A 60 kg unit is hoisted onto two jack screws at the foot of a tool wall and levelled there. This part holds one jack screw on a base strip that is already bolted to the wall.

Datum: the strip's front face and top edge, at the jack's centre line.
- Strip: aluminium, 12 mm thick, 57 mm high.
- Jack: hex screw M8 x 35, turned from below, with a 4 mm locknut on top.
- It lifts a ledge on the unit, 44 mm wide and reaching 30 mm forward. The ledge's underside is set between 8 and 16 mm above the strip's top edge.
- A wall screw sits on the same centre line, 37 to 49 mm below the top edge; its head and washer stand up to 10 mm forward.
- A tie plate begins 23 mm to one side.
- Load: during levelling one jack may carry the whole unit, 60 x 9.81 = 589 N.
- Indoors, 10 to 40 °C. Quantity: 600 a year, two per unit.

One jack may have to carry 589 N on a thread that stands clear of the wall screw below it. A block of 6061-T6, 44 x 18 x 30 mm, is milled for this and bolted to the strip with its top flush.

The M8 thread stands 20 mm forward. The jack's hex head then comes no nearer than 12.5 mm to the strip, 2.5 mm clear of the wall screw's head. The thread runs through all 18 mm of height. With the ledge at its highest, 35 - 18 - 16 = 1 mm remains between block and jack head; at its lowest, the locknut still has 4 mm above it.

Two M5 screws, 15 mm either side of the jack, hold the block. The load tips it about its lower edge, 9 mm below them: 589 x 20 / 9 = 1.3 kN, or 0.65 kN a screw. Their heads are sunk in counterbores. The 44 mm width leaves 1 mm to the tie plate.

The part in FreeCAD (millimetres):

```python
"""Jack block, drawn lying on the face that meets the strip: z (UP) runs forward from the strip, y (BACK) runs upward, and y = 0 lies 9 mm below the strip's top edge."""

import FreeCAD as App
import Part
from FreeCAD import Vector

UP = Vector(0, 0, 1)
BACK = Vector(0, 1, 0)


def both(size, about=0):
    return (about - size, about + size)


def grid(us, vs):
    return [(u, v) for u in us for v in vs]


CLEAR = {2: 2.4, 3: 3.4, 4: 4.5, 5: 5.5, 6: 6.6, 8: 9}
HEAD = {2: 3.8, 3: 5.5, 4: 7, 5: 8.5, 6: 10, 8: 13}
JACK_BLOCK = (44, 18, 30)
JACK_HOLES = grid(both(15), [0])
JACK_OFFSET = 20


def spots(out, level, points):
    """Places on a face that looks along out; points give the two other coordinates, in the order x, y, z."""
    axis = [abs(c) for c in out].index(1)
    return [(Vector(*p[:axis], level, *p[axis:]), out) for p in points]


def drilled(shape, places, d, depth):
    return shape.cut([Part.makeCylinder(d / 2, depth, origin, -out) for origin, out in places])


def counterbored(shape, places, d, depth):
    shape = drilled(shape, places, CLEAR[d], depth)
    return drilled(shape, places, HEAD[d] + 1, d + 0.5)


JACK_THREAD = spots(BACK, JACK_BLOCK[1] / 2, [(0, JACK_OFFSET)])


def make_ledge():
    block = Part.makeBox(*JACK_BLOCK, Vector(-JACK_BLOCK[0] / 2, -JACK_BLOCK[1] / 2, 0))
    return counterbored(block, spots(UP, JACK_BLOCK[2], JACK_HOLES), 5, JACK_BLOCK[2])


part = make_ledge()
part = drilled(part, JACK_THREAD, 8, JACK_BLOCK[1])

result = part.removeSplitter()
Part.show(result)
```
